This piece carries a 7.6 kg motor on its machine and holds the front shaft bearing. Datum: the mounting face, z to the rear.

1. Machine side: 110 square, pilot 95 h7 and 5 high, four 9 mm holes on a 91.9 square. Nothing else may stand proud of the face.
2. Motor body behind z = 12: bore 96 H7, at least 4 deep, with M5 threads at (48.3, −29.2) and every 90° from there. The screws are M5 × 16 with heads 8.5 × 5. An O-ring in the body's end face, in a groove from radius 50.8 to 52.9, seals against this piece and needs a flat, unbroken face there.
3. Bearing 6204 (47 × 14) from z = 5 to 19, fitted from behind and held both ways. It sees 370 N radial and 140 N axial.
4. Shaft seal 20 × 35 × 7 in front of the bearing. Between them a circlip, 27 across, turns with the shaft; it goes in from the front, before the seal.
5. Winding ends fill radius 28 to 45 from z = 14.5.
6. Dusty air; about 100 °C. Heat passes to the machine.

Volume: 3,000 a year.

A short, ribbed shape at 3,000 a year suits die casting in A380, with the pilot, faces, seal bore and bearing seat turned afterwards.

Solid, the middle would be a thick lump, so I core it from both sides. Five pockets in front and five behind leave a web 4 mm thick, with ribs between hub and rim. The rim is cored 8 mm deep from the front, between the screw bosses, and keeps a 4 mm floor. That costs some contact with the machine, and so some heat flow.

The bearing sits against a floor at z = 5, and a circlip in a 49.5 mm groove at z = 19 holds it from behind. The hub runs back to z = 23.5 inside the winding ends. A spigot 4 long centres the motor's body.

The M5 heads sink into counterbores 5.5 deep, half a millimetre below the mounting face. Under them, 6.5 mm of metal is left, so 9.5 mm of each screw reaches the body.

The part in build123d (millimetres):

```python
"""Front flange."""

import functools
import math
from build123d import *

FRAME = 110
FLANGE_T = 12
TIE_AT = (48.3, 29.2)  # M5 screws in a pinwheel that starts at (48.3, -29.2)
TIE_CLEAR = 5.5
STOCK = 0.5  # on the machined faces of the castings
DRAFT = 1.2  # outer walls of the castings
CORE_DRAFT = 3
CAST_R = 1  # inside corners of the castings
LEAD_IN = 0.5
FRONT_REGISTER = 96
SPIGOT_L, SPIGOT_PLAY = 4, 0.08
FLANGE_R, FLANGE_CHAMFER = 8, 0.5
MOUNT_SQUARE, MOUNT_D = 91.9, 9
PILOT_D, PILOT_H = 95, 5
TIE_SINK_D, TIE_SINK_L = 9.5, 5.5
RIM_WALL, CHANNEL_R, CHANNEL_DEPTH, MOUNT_BOSS_D, TIE_BOSS_D = 2.7, 48.7, 8, 15, 12.5  # the rim is cored from the front
RIBS, FRONT_RIB_W, REAR_RIB_W = 5, 4, 3
FRONT_POCKET, REAR_POCKET = (22, 43.5), (27.8, 45)  # radii
WEB_Z, RIB_Z = (-1, 3), 10
FRONT_HUB_Z = 23.5
SEAL_D = 35
SEAL_DEPTH = 7.3
WEB_BORE = 30
FRONT_BEARING = (20, 47, 14, 28.6, 39)  # 6204
FRONT_BEARING_Z = 5
BEARING_RELIEF_D, BEARING_RELIEF = 41, 0.5
SEAT_FIT = 0.01
BORE_CLIP_GROOVE = 49.5
BORE_CLIP_SLOT = 1.85


def tan(degrees):
    return math.tan(math.radians(degrees))


def polar(radius, degrees):
    return radius * math.cos(math.radians(degrees)), radius * math.sin(math.radians(degrees))


def turned(point, degrees):
    """A point of the cross-section, turned about the motor's axis."""
    c, s = polar(1, degrees)
    return (point[0] * c - point[1] * s, point[0] * s + point[1] * c, *point[2:])


def pinwheel(point):
    return [turned(point, 90 * k) for k in range(4)]


def outline(points, plane=Plane.XY):
    """A closed outline through (u, v) or (u, v, corner radius)."""
    with BuildSketch(plane) as sketch:
        with BuildLine():
            Polyline(*[p[:2] for p in points], close=True)
        make_face()
        for u, v, radius in (p for p in points if len(p) == 3):
            fillet(sketch.vertices().sort_by_distance((u, v, 0))[0], radius)
    return sketch.sketch


def section(points):
    """Half a section through the axis, as (radius, z)."""
    return outline(points, Plane.XZ)


FRONT_TIES = pinwheel((TIE_AT[0], -TIE_AT[1]))
MOUNT_HOLES = pinwheel((MOUNT_SQUARE / 2, MOUNT_SQUARE / 2))


def pocket(radii, rib, z, floor):
    """One cored pocket between two ribs, about +x, from z to its floor."""
    with BuildPart() as core:
        with BuildSketch(Plane.XY.offset(z)) as sketch:
            Circle(radii[1])
            Circle(radii[0], mode=Mode.SUBTRACT)
            apex, half = rib / 2 / math.sin(math.pi / RIBS), 180 / RIBS
            Polygon((apex, 0), (FRAME, -(FRAME - apex) * tan(half)), (FRAME, (FRAME - apex) * tan(half)), align=None, mode=Mode.INTERSECT)
            fillet(sketch.vertices(), 2.5)
        extrude(amount=floor - z, taper=CORE_DRAFT)
        fillet(core.edges().group_by(Axis.Z)[-1 if floor > z else 0], CAST_R)
    return core.part


def rim_channel(corner=1.4):
    """One of four cored channels in the mounting face, from one screw boss to the next."""
    square = FRAME - 2 * (RIM_WALL + corner)
    with BuildPart() as core:
        with BuildSketch(Plane.XY.offset(-STOCK)):
            Rectangle(square, square)
            Polygon((0, 0), *[(2 * x, 2 * y) for x, y in FRONT_TIES[:2]], align=None, mode=Mode.INTERSECT)
            Circle(CHANNEL_R + corner, mode=Mode.SUBTRACT)
            with Locations(MOUNT_HOLES[0]):
                Circle(MOUNT_BOSS_D / 2 + corner, mode=Mode.SUBTRACT)
            for tie in FRONT_TIES[:2]:
                SlotCenterPoint((0, 0), tie, TIE_BOSS_D + 2 * corner, mode=Mode.SUBTRACT)
            offset(amount=corner)
        extrude(amount=CHANNEL_DEPTH + STOCK, taper=CORE_DRAFT)
        fillet(core.edges().group_by(Axis.Z)[-1], 0.8)
    return core.part


@functools.cache
def flange_casting():
    back, nose, rim, hub = FLANGE_T + STOCK, -PILOT_H - STOCK, FLANGE_T + SPIGOT_L + STOCK, FRONT_HUB_Z + STOCK
    pilot, register, seal, seat = PILOT_D / 2 + STOCK, FRONT_REGISTER / 2 + STOCK, SEAL_D / 2 - 0.3, FRONT_BEARING[1] / 2 - 0.3
    web, relief = (SEAL_DEPTH - PILOT_H - STOCK, FRONT_BEARING_Z + 0.3), FRONT_BEARING_Z - BEARING_RELIEF
    upright = (Align.CENTER, Align.CENTER, Align.MIN)
    with BuildPart() as casting:
        with BuildSketch(Plane.XY.offset(back)):
            RectangleRounded(FRAME, FRAME, FLANGE_R)
        extrude(amount=-FLANGE_T - 2 * STOCK, taper=DRAFT)
        revolve(section([(0, nose), (pilot - 0.2, nose), (pilot, -STOCK), (register + 0.1, back), (register - 0.1, rim), (0, rim)]), Axis.Z)
        revolve(section([(0, RIB_Z), (REAR_POCKET[1] + 0.2, RIB_Z), (REAR_POCKET[1] + 0.6, rim), (0, rim)]), Axis.Z, mode=Mode.SUBTRACT)
        revolve(section([(0, RIB_Z), (REAR_POCKET[0] - 0.2, RIB_Z), (REAR_POCKET[0] - 0.8, hub), (0, hub)]), Axis.Z)
        with PolarLocations(0, RIBS, -90):
            add(pocket(FRONT_POCKET, FRONT_RIB_W, nose, WEB_Z[0]), mode=Mode.SUBTRACT)
        with PolarLocations(0, RIBS, 90):
            add(pocket(REAR_POCKET, REAR_RIB_W, RIB_Z, WEB_Z[1]), mode=Mode.SUBTRACT)
        with PolarLocations(0, 4):
            add(rim_channel(), mode=Mode.SUBTRACT)
        revolve(section([(0, nose), (seal, nose), (seal - 0.45, web[0], CAST_R), (WEB_BORE / 2, web[0]), (WEB_BORE / 2 + 0.15, relief),
                         (BEARING_RELIEF_D / 2 - 0.5, relief), (BEARING_RELIEF_D / 2 + 0.3, web[1]), (seat - 0.7, web[1], CAST_R), (seat, hub), (0, hub)]), Axis.Z, mode=Mode.SUBTRACT)
        with Locations(*[(*p, -STOCK) for p in MOUNT_HOLES]):
            Cone(MOUNT_D / 2 - 0.25, MOUNT_D / 2 - 0.85, FLANGE_T + 2 * STOCK, align=upright, mode=Mode.SUBTRACT)
        with Locations(*[(*p, -STOCK) for p in FRONT_TIES]):
            Cone(TIE_SINK_D / 2 - 0.25, TIE_SINK_D / 2 - 0.65, TIE_SINK_L, align=upright, mode=Mode.SUBTRACT)
        with Locations(*[(*p, TIE_SINK_L - STOCK) for p in FRONT_TIES]):
            Cone(TIE_CLEAR / 2 - 0.25, TIE_CLEAR / 2 - 0.7, back - TIE_SINK_L + STOCK, align=upright, mode=Mode.SUBTRACT)
    return casting.part


def spigot(register, z, way):
    """A turned spigot that stands on z, from its root to its tip."""
    r = (register - SPIGOT_PLAY) / 2
    return [(r, z), (r, z + way * (SPIGOT_L - LEAD_IN)), (r - LEAD_IN, z + way * SPIGOT_L)]


FLANGE_SEAT_R = (FRONT_BEARING[1] + SEAT_FIT) / 2
BORE_CLIP_Z = FRONT_BEARING_Z + FRONT_BEARING[2]
PILOT = [(PILOT_D / 2 - 0.01, 0), (PILOT_D / 2 - 0.01, LEAD_IN - PILOT_H), (PILOT_D / 2 - 0.01 - LEAD_IN, -PILOT_H)]
SEAL_BORE = [(SEAL_D / 2 + 0.3, -PILOT_H), (SEAL_D / 2, 0.8 - PILOT_H), (SEAL_D / 2, SEAL_DEPTH - PILOT_H), (WEB_BORE / 2 - 0.5, SEAL_DEPTH - PILOT_H)]
FRONT_BEARING_BORE = [(FLANGE_SEAT_R + LEAD_IN, FRONT_HUB_Z), (FLANGE_SEAT_R, FRONT_HUB_Z - LEAD_IN), (FLANGE_SEAT_R, FRONT_BEARING_Z),
                      (BEARING_RELIEF_D / 2 - 1, FRONT_BEARING_Z)]

rim, behind, before = FLANGE_T + SPIGOT_L, FRONT_HUB_Z + 2, -PILOT_H - 2
with BuildPart() as flange:
    add(flange_casting())
    revolve(section([(FRAME, before), (FRAME, 0), *PILOT, *SEAL_BORE, (WEB_BORE / 2 - 0.5, FRONT_BEARING_Z), *FRONT_BEARING_BORE[::-1], (30, FRONT_HUB_Z), (30, rim),
                     *spigot(FRONT_REGISTER, FLANGE_T, 1)[::-1], (FRAME, FLANGE_T), (FRAME, behind), (0, behind), (0, before)]), Axis.Z, mode=Mode.SUBTRACT)
    with Locations((0, 0, BORE_CLIP_Z + BORE_CLIP_SLOT / 2)):
        Cylinder(BORE_CLIP_GROOVE / 2, BORE_CLIP_SLOT, mode=Mode.SUBTRACT)
    chamfer(flange.faces().filter_by(Plane.XY).filter_by_position(Axis.Z, FLANGE_T - 0.1, FLANGE_T + 0.1).sort_by(SortBy.AREA)[-1].outer_wire().edges(), FLANGE_CHAMFER)
    with Locations(*[(*p, FLANGE_T) for p in MOUNT_HOLES]):
        CounterSinkHole(MOUNT_D / 2, MOUNT_D / 2 + FLANGE_CHAMFER, counter_sink_angle=90)
    with Locations(*[Location((*p, 0), (180, 0, 0)) for p in FRONT_TIES]):
        CounterBoreHole(TIE_CLEAR / 2, TIE_SINK_D / 2, TIE_SINK_L)

result = flange.part
```
